Behind the robot's two sliding doors a panel must frame both goods compartments. Heights are from the ground, x from the middle, depth from the panel's front face.

Doors pass 2 in front. Their arms, 2 thick and 50 high, run through the panel at x ±161 (centre height 345 to 610) and x ±181 (345 to 850). Two tubs butt against its back: mouths 268 × 228 inside, 274 × 234 outside, corner radius 21, centred at 423 and 780. Each has three feet 2.4 wide below, at x −90, 0 and 90. The panel is held to three shelves with M4 threads at x ±110, heights 286, 643 and 916, depth 13. It fits between covers at 277 and 924. The side skins' front edges, inner face near x ±190.5, start 3.5 deep and need backing.

Half a litre of spill must stay in a tub. Goods will knock the edges. 3,000 a year.

Openings, slots, sockets and screw seats all face front or back, so one ABS moulding with a straight draw holds them all. The wall is 3 thick.

Each opening is 268 wide but only 210 high. Its lower edge stands 18 above the tub's floor and forms the sill that holds spills back; the joint below it has no seal, so seepage is to be tested. Behind it an 8 mm deep rim, with 0.3 play, locates the tub's mouth without screws; it is notched for the three feet.

The slots are 8 wide and 321 and 561 long. They leave 3 mm round the arms at the sides and at both ends of travel. Screw heads would foul the doors, so they sit in wells 11 deep whose floors rest on the shelves. A 6 mm rib along most of each side edge backs the skins' front edges with about half a millimetre of play.

The part in CadQuery (millimetres):

```python
"""Fascia. Its front face lies at y = -198, and depth runs from there toward +y."""

import math
import cadquery as cq

WALL, DRAFT, SEAM = 3, 1, 0.5  # ABS covers
RIB_T, RIB_H = 1.8, 6
SHEET = 2
CLEAR = {3: 3.4, 3.5: 3.9, 4: 4.5, 5: 5.5, 6: 6.6, 8: 9}  # ISO 273 medium
COLLAR_Z1 = 277
CAB_W, CAB_L, CAB_R = 392, 476, 60
CAP_Z0 = 924
FASCIA_Y = -198
SLOT_W = 8
FRAME_X = 150
FASCIA_SCREW_X = (-110, 110)
SHELF_Z = (300, 657, 930)
SHELF_Y0 = -185
LIP_HOLE = 14
FASCIA_WELL = (9, SHELF_Y0 - FASCIA_Y - SHEET)  # behind the shut doors
MOUTH_W = 268
MOUTH_H = 228
MOUTH_R = 18
LINER_LIFT = 6
SILL_H = 18
LINER_Z = [z + LINER_LIFT + WALL + MOUTH_H / 2 for z in SHELF_Z[:2]]
LINER_FOOT, LINER_FOOT_X = (2.4, 36), (-90, 0, 90)  # the mouth stands on the shelf, not in the fascia
DOOR_TRAVEL, LOW_Z, STAY_Z = 265, 345, 850
HIGH_Z = LOW_Z + DOOR_TRAVEL
GUIDE_H = 10
RAIL_Z = (LOW_Z + HIGH_Z) / 2
LONG_RAIL_Z = (LOW_Z + STAY_Z) / 2
YOKE_H = 50
BLOCK_T = 20
LOWER_ARM_X = FRAME_X + GUIDE_H
UPPER_ARM_X = LOWER_ARM_X + BLOCK_T
SLOT_L, LONG_SLOT_L = [top - LOW_Z + YOKE_H + 6 for top in (HIGH_Z, STAY_Z)]
SIDES = (-1, 1)
FRONT, BACK = (0, -1, 0), (0, 1, 0)


def tan(degrees):
    return math.tan(math.radians(degrees))


def facing(way, *point):
    """A workplane at the point, its z along the way."""
    return cq.Workplane(cq.Plane(origin=point, xDir=(1, 0, 0), normal=way))


def upright(y):
    """The plane across the robot at y, drawn in x and z; it extrudes toward the front."""
    return cq.Workplane("XZ", origin=(0, y, 0))


def rounded(width, length, radius):
    return cq.Sketch().rect(width, length).vertices().fillet(radius)


def turned(*outline):
    """A solid of revolution about y from (radius, y) corners."""
    return cq.Workplane("XY").polyline(outline).close().revolve(360, (0, 0), (0, 1))


def well(d, depth, grow=0):
    """A drafted well sunk from y = 0; grown by a wall, the cup that holds it."""
    top = 1 if grow else -1
    return turned(
        (0, top),
        (d / 2 + grow + (depth - top) * tan(2), top),
        (d / 2 + grow - grow * tan(2), depth + grow),
        (0, depth + grow),
    )


SKIN_Z = (COLLAR_Z1 + SEAM, CAP_Z0 - SEAM)
FASCIA_WELLS = [(x, z - LIP_HOLE) for z in SHELF_Z for x in FASCIA_SCREW_X]

width = CAB_W - 2 * CAB_R + 2 * math.sqrt(CAB_R ** 2 - (CAB_L / 2 - CAB_R + FASCIA_Y) ** 2)
seat = WALL + 0.3
back_y = FASCIA_Y + WALL

# takes a liner's mouth
socket = (
    facing(BACK, 0, back_y, 0)
    .placeSketch(rounded(MOUTH_W + 2 * seat + 4, MOUTH_H + 2 * seat + 4, MOUTH_R + seat + 2))
    .extrude(8, taper=DRAFT)
)
socket = socket.cut(
    facing(FRONT, 0, back_y + 8, 0)
    .placeSketch(rounded(MOUTH_W + 2 * seat + 0.3, MOUTH_H + 2 * seat + 0.3, MOUTH_R + seat))
    .extrude(8, taper=DRAFT)
)
socket = socket.cut(
    facing(FRONT, 0, back_y + 8, 0)
    .pushPoints([(x, -MOUTH_H / 2 - seat) for x in LINER_FOOT_X])
    .placeSketch(rounded(LINER_FOOT[0] + 2, 8, 1))
    .extrude(8, taper=DRAFT)
)

fascia = (
    upright(FASCIA_Y)
    .center(0, sum(SKIN_Z) / 2)
    .rect(width, SKIN_Z[1] - SKIN_Z[0])
    .extrude(-WALL)
)
fascia = fascia.cut(
    upright(FASCIA_Y)
    .pushPoints([(0, z + SILL_H / 2) for z in LINER_Z])
    .placeSketch(rounded(MOUTH_W, MOUTH_H - SILL_H, MOUTH_R))
    .extrude(-WALL)
)
for arm, z, length in ((LOWER_ARM_X, RAIL_Z, SLOT_L), (UPPER_ARM_X, LONG_RAIL_Z, LONG_SLOT_L)):
    fascia = fascia.cut(
        upright(FASCIA_Y)
        .pushPoints([(s * (arm + SHEET / 2), z) for s in SIDES])
        .placeSketch(rounded(SLOT_W, length, 3))
        .extrude(-WALL)
    )

# they back the side skins' edges
rib_z = (LOW_Z + YOKE_H / 2, SKIN_Z[1] - 10)
thin = RIB_T / 2 - (RIB_H + 1) * tan(DRAFT)
for s in SIDES:
    fascia = fascia.union(
        cq.Workplane("XY", origin=(s * (width / 2 - seat), back_y, rib_z[0]))
        .polyline([(-RIB_T / 2, -1), (RIB_T / 2, -1), (thin, RIB_H), (-thin, RIB_H)])
        .close()
        .extrude(rib_z[1] - rib_z[0])
    )

for z in LINER_Z:
    fascia = fascia.union(socket.translate((0, 0, z)))

for x, z in FASCIA_WELLS:
    fascia = fascia.union(well(*FASCIA_WELL, SHEET).translate((x, FASCIA_Y, z)))
    fascia = fascia.cut(well(*FASCIA_WELL).translate((x, FASCIA_Y, z)))
fascia = fascia.cut(
    upright(FASCIA_Y)
    .pushPoints(FASCIA_WELLS)
    .circle(CLEAR[4] / 2)
    .extrude(SHELF_Y0 - FASCIA_Y + 1, both=True)
)

result = fascia
```
